- Holds four light cells so that their unequal signals show where a lamp stands, up to 45° off the part's axis in any direction.
- Cells: round cans, 8.1 mm in diameter and 6 mm long, with wires at the back.
- Datum: the front of an upright sheet-metal cover, and the axis of a 40 mm opening in it. The wires must come out through this opening.
- Fixing: four M4 screws from behind the sheet, on a 76 mm circle at 45° to the horizontal.
- The cover has 126.5 × 230 mm of front, with the axis 59.5 mm above its lower edge.
- It rides on a tilting test body in a lit room; loads are its own weight only.
- Two a year.

The cells must look in four different directions. I cant each one 25° outward, at 23 mm radius and 90° apart. A cell just below the surface sees light up to about 80° off its own axis, so the cell that faces away from the lamp still sees it 55° off the dome's axis, beyond the 45° asked.

A shallow dome, 100 mm across and 28 mm high, has a surface nearly square to those directions, so each cell sits in a simple drilled pocket, 8.2 mm wide and 7 mm deep. A 3 mm hole runs on from each pocket along the same line. It reaches the back 12 mm from the axis, well inside the 40 mm opening.

The 4 mm straight rim gives the edge some thickness. Four blind M4 threads in the flat back leave the front clean.

For two a year it is turned from 6061 bar, drilled on the slant and coated white. The pockets and threads are plugged for the coating: the cells have only 0.05 mm of play a side, and a coat of paint would fill it.

CAD program (OpenSCAD, mm):

```openscad
// Sensor dome, drawn lying on its back: z = 0 is the cover's front, z points out of it along the opening's axis, and y is up in use.

$fn = 96;

DOME_D = 100;
DOME_H = 28;
DOME_RIM = 4;
DOME_CIRCLE = 76;
CELL_R = 23;
CELL_D = 8.2;
CELL_L = 6;
CELL_CANT = 25;
WIRE_D = 3;
SCREW_M = 4;
SCREW_TAP = 7.5;    // depth of the thread
SCREW_DRILL = 3.3;
SCREW_DEPTH = 8.8;  // depth of the tapping drill, without its point
POINT = tan(31);    // a 118 degree drill's point, for each mm of radius
eps = 0.6;          // the cutters start this far outside the face

DOME_R = (pow(DOME_D / 2, 2) + pow(DOME_H - DOME_RIM, 2)) / (2 * (DOME_H - DOME_RIM));
CELL_Z = DOME_H - DOME_R + sqrt(pow(DOME_R, 2) - pow(CELL_R, 2));

// A drilled hole along +z, with the drill's point at its end.
module drilled(d, depth) {
    rotate_extrude()
        polygon([[0, -eps], [d / 2, -eps], [d / 2, depth], [0, depth + POINT * d / 2]]);
}

// A tapped hole along +z, at the thread's outer diameter.
module tapped(m, depth, drill_d, drill_depth) {
    translate([0, 0, -eps])
        cylinder(d = m, h = depth + eps);
    drilled(drill_d, drill_depth);
}

module dome() {
    steps = 60;
    sweep = asin(DOME_D / 2 / DOME_R);
    crown = [for (k = [0 : steps])
        let (a = sweep * (1 - k / steps))
        [DOME_R * sin(a), DOME_H - DOME_R + DOME_R * cos(a)]];
    rotate_extrude($fn = 192)
        polygon(concat([[0, 0], [DOME_D / 2, 0]], crown));
}

difference() {
    dome();

    // canted cells, each with a wire hole through to the back
    for (a = [0, 90, 180, 270])
        rotate([0, 0, a])
            translate([CELL_R, 0, CELL_Z])
                rotate([0, 180 + CELL_CANT, 0]) {
                    drilled(CELL_D, CELL_L + 1);
                    drilled(WIRE_D, DOME_H);
                }

    // screws from the back
    for (a = [45, 135, 225, 315])
        rotate([0, 0, a])
            translate([DOME_CIRCLE / 2, 0, 0])
                tapped(SCREW_M, SCREW_TAP, SCREW_DRILL, SCREW_DEPTH);
}
```
